Sixteen a year are needed of this mount, which sits against the inner faces of two 30 mm square aluminium rails, one above the other with centres 240 mm apart, and helps to keep them in line. It carries two motor controllers of 260 g, each 100 mm long and 50 mm high with two M4 threads 70 mm apart, centred 69 mm above and 49 mm below the mid-height between the rails, and should draw heat from their bases. At half of the places a cable clip is also held by a 2.9 mm tapping screw, 10 mm above mid-height; the craft is a hoverbike flown in dry halls, with landings at 3 g.

A flat plate does all three jobs: it ties the rails, carries the controllers and spreads their heat. The controllers' weight is trivial, about 15 N at 3 g, so 2 mm sheet is enough. 5052-H32 welds well to the rails and conducts heat; the controllers' temperature still has to be tested.

The plate is 120 × 240 mm, with 4 mm corners. Its height takes each end to a rail's centreline, so it overlaps each rail by 15 mm and leaves a step for a fillet weld. The width leaves 10 mm beyond each end of a controller. Four 4.5 mm holes take the controllers' screws from the outside, and one of 3.4 mm takes the clip's. Every plate has the clip hole, so there is only one pattern to cut. It is painted after welding.

CAD program (FreeCAD, mm):

```python
"""Controller plate. Ties the two rails together and takes the controllers' heat. Drawn lying down: y is the height from mid-height, and z = 0 lies against the rails"""

import FreeCAD as App
import Part
from FreeCAD import Vector

LOW_Z, LEVEL = 325, 240
MID_Z = LOW_Z + LEVEL / 2
SHEET = 2
ESC_SCREWS = (-35, 35)
ESC_Z = {True: 514, False: 396}
ESC_PLATE_W = 120
LANE_Z = 455

plate = Part.makeBox(ESC_PLATE_W, LEVEL, SHEET, Vector(-ESC_PLATE_W / 2, -LEVEL / 2, 0))
corners = [e for e in plate.Edges if e.BoundBox.ZLength > SHEET / 2]
plate = plate.makeFillet(4, corners)

holes = [
    Part.makeCylinder(4.5 / 2, SHEET + 2, Vector(x, z - MID_Z, -1))
    for x in ESC_SCREWS
    for z in ESC_Z.values()
]
holes.append(Part.makeCylinder(3.4 / 2, SHEET + 2, Vector(0, LANE_Z - MID_Z, -1)))

result = plate.cut(holes)
Part.show(result)
```
